Two gripper jaws swing on pivots 210 mm apart. One air cylinder pushes their tops apart, and nothing yet makes them move together. Design the link that does.

From the midpoint between the pivots, with the jaws open:
- One jaw carries a shoulder screw at 97 mm left, 28 mm up; the other at 97 mm right, 28 mm down. The shoulders are 10 mm in diameter and 10 mm long.
- Each jaw then turns 24° as its top moves outward.
- Spacers of 25 mm diameter surround both pivots, in the same plane as the link.

If the casting's slug touches one jaw first, the link carries up to 5.9 kN, in pull or push depending on which jaw it is. It works near hot castings. Yearly quantity: 300. Play here lets the jaws close off centre.

The screws are √(194² + 56²) = 201.9 mm apart, and they stay that far apart as both jaws turn. So a straight, rigid bar is enough.

The bar is 20 mm wide with round ends. As the jaws close, its centre line comes within 26.8 mm of one pivot, which leaves 4.3 mm between bar and spacer. A thickness of 8 mm leaves 1 mm on each side along the 10 mm shoulders, so the joint can't bind.

In pull, the section beside a hole is 10 x 8 mm: 5,900/80 = 74 MPa, well within S235. In push, Euler's formula gives π² × 210,000 × 853/202² = 43 kN for buckling sideways. That would be 271 MPa in the 20 x 8 mm bar, above the 235 MPa at which S235 yields, so Johnson's formula applies: 235 × (1 - 235/(4 × 271)) = 184 MPa. The bar buckles at 29 kN, five times the load.

The outline is laser-cut from plate. A laser-cut hole is too rough and tapered for a pivot, so both holes are reamed to 10 mm in one jig, which also holds their distance. The edges are tumbled and the link is blackened.

The model, in build123d:

```python
"""Cross link. The midpoint between the pivots lies at x = 0, y = -215; y points up, and z runs through the thickness."""

import math
from collections import namedtuple
from build123d import *

STOCK = 3  # machining stock on castings
CUTTER_R = 10  # what the end mill leaves in corners
LEAD = 0.8  # lead-in chamfer of bores and spigots
BEVEL = 1
PIVOT = (105, -215)
LINK_ARM = (8, 28)
CUT = Mode.SUBTRACT
WAYS = {"+X": (1, 0, 0), "-X": (-1, 0, 0), "+Y": (0, 1, 0), "-Y": (0, -1, 0), "+Z": (0, 0, 1), "-Z": (0, 0, -1)}


def facing(way, x=0, y=0, z=0, turn=0):
    """The plane through a point that looks one way; its own x is the piece's x (y, if it looks along x), turned by an angle."""
    across = Vector(WAYS["+Y" if "X" in way else "+X"]).rotate(Axis((0, 0, 0), WAYS[way]), turn)
    return Plane((x, y, z), x_dir=across, z_dir=WAYS[way])


def outline(points, at=Plane.XY):
    """A face with straight sides; a third number rounds that corner."""
    area = sum(a[0] * b[1] - b[0] * a[1] for a, b in zip(points, [*points[1:], points[0]]))
    face = Face(Wire.make_polygon([p[:2] for p in (points if area > 0 else points[::-1])]))
    for x, y, r in (p for p in points if len(p) > 2):
        face = face.fillet_2d(r, [face.vertices().sort_by_distance((x, y, 0))[0]])
    return at * face


def both_sides(half):
    """An outline that is symmetric about x = 0, from its right half."""
    return [*half, *((-p[0], *p[1:]) for p in half[::-1])]


def turned(profile, at=Plane.XY, mode=Mode.ADD):
    """Revolves a profile of (radius, height) about the plane's normal."""
    return revolve(at * outline(profile, Plane.XZ), Axis(at.origin, at.z_dir), mode=mode)


Seat = namedtuple("Seat", "at d rise cored fit", defaults=(0, False))  # a round face or a bore, from its floor up
Pad = namedtuple("Pad", "at w h rise", defaults=(STOCK,))  # a flat face
Rim = namedtuple("Rim", "at d side", defaults=(1,))  # the bevelled edge of a round face: its outer one, or with side -1 its inner one
Holes = namedtuple("Holes", "at spots d depth tap thread head sink ream blind", defaults=(0, 0, 0, 0, False, False))


def machine(features):
    tools = []
    for f in features:
        if isinstance(f, Pad):
            corners = both_sides([(f.w / 2, -f.h / 2, CUTTER_R), (f.w / 2, f.h / 2, CUTTER_R)])
            tools.append(extrude(outline(corners, f.at), f.rise + 1, dir=f.at.z_dir, mode=Mode.PRIVATE))
        elif isinstance(f, Rim):
            vee = [(-2 * BEVEL, BEVEL), (LEAD, -BEVEL - LEAD), (LEAD, BEVEL)]
            tools.append(turned([(f.d / 2 + f.side * out, z) for out, z in vee], f.at, Mode.PRIVATE))
        elif isinstance(f, Seat):
            r = f.d / 2
            wall = [(r, f.rise - LEAD), (r + LEAD, f.rise)] if f.fit else [(r, f.rise)]
            tools.append(turned([(0, 0), (r, 0), *wall, (0, f.rise)], f.at, Mode.PRIVATE))
        else:
            profile = [(0, 1)]
            for d, depth in ((f.head, f.sink), (f.tap, f.thread), (f.d, f.depth)):
                if d and -depth < profile[-1][1]:
                    profile += [(d / 2, profile[-1][1]), (d / 2, -depth)]
            hole = turned([*profile, (0, profile[-1][1])], mode=Mode.PRIVATE)
            tools += [f.at.location * Pos(*spot) * hole for spot in f.spots]
    if tools:
        add(tools, mode=CUT)


Sheet = namedtuple("Sheet", "flat t bends holes bevel", defaults=((), (), 0))


def k_factor(r, t):
    return 0.38 if r <= t else 0.43 if r <= 3 * t else 0.5


def allowance(angle, r, t):
    return math.radians(abs(angle)) * (r + k_factor(r, t) * t)


LINK_PINS = [(PIVOT[0] - LINK_ARM[0], PIVOT[1] + side * LINK_ARM[1]) for side in (1, -1)]
LINK_T, LINK_ENDS = 8, [(-LINK_PINS[0][0], LINK_PINS[0][1]), LINK_PINS[1]]


def cross_link_sheet():
    with BuildSketch() as flat:
        SlotCenterPoint((0, PIVOT[1]), LINK_ENDS[1], 20)
    return Sheet(flat.face(), LINK_T, holes=[Holes(facing("+Z", z=LINK_T), LINK_ENDS, 10, LINK_T, ream=True)])


sheet = cross_link_sheet()

with BuildPart() as blank:
    extrude(sheet.flat, sheet.t, dir=(0, 0, 1))
    if sheet.bevel:
        chamfer(blank.faces().filter_by(Plane.XY).edges().filter_by(lambda edge: not edge.is_closed), sheet.bevel)
solid = blank.part.solid()
for a, b, angle, r in sheet.bends:
    line, zone = Vector(b) - Vector(a), allowance(angle, r, sheet.t)
    frame = Plane((Vector(a) + Vector(b)) / 2, x_dir=line, z_dir=(0, 0, 1))
    start = frame.origin - frame.y_dir * zone / 2
    edge = Face(Wire.make_polygon([start + line * i / 2 + (0, 0, z) for i, z in ((-1, 0), (1, 0), (1, sheet.t), (-1, sheet.t))]))
    parts = Compound(solid.cut(Solid.extrude(edge, frame.y_dir * zone)).solids()).solids()
    rest, leaf = sorted(parts, key=lambda s: s.distance_to(start))
    hinge = Axis(start + (0, 0, sheet.t + r if angle > 0 else -r), line * math.copysign(1, angle))
    leaf = leaf.translate(frame.y_dir * -zone).rotate(hinge, abs(angle))
    solid = rest.fuse(Solid.revolve(edge, abs(angle), hinge), leaf).solid()
with BuildPart() as piece:
    add(solid)
    machine(sheet.holes)

result = piece.part
```
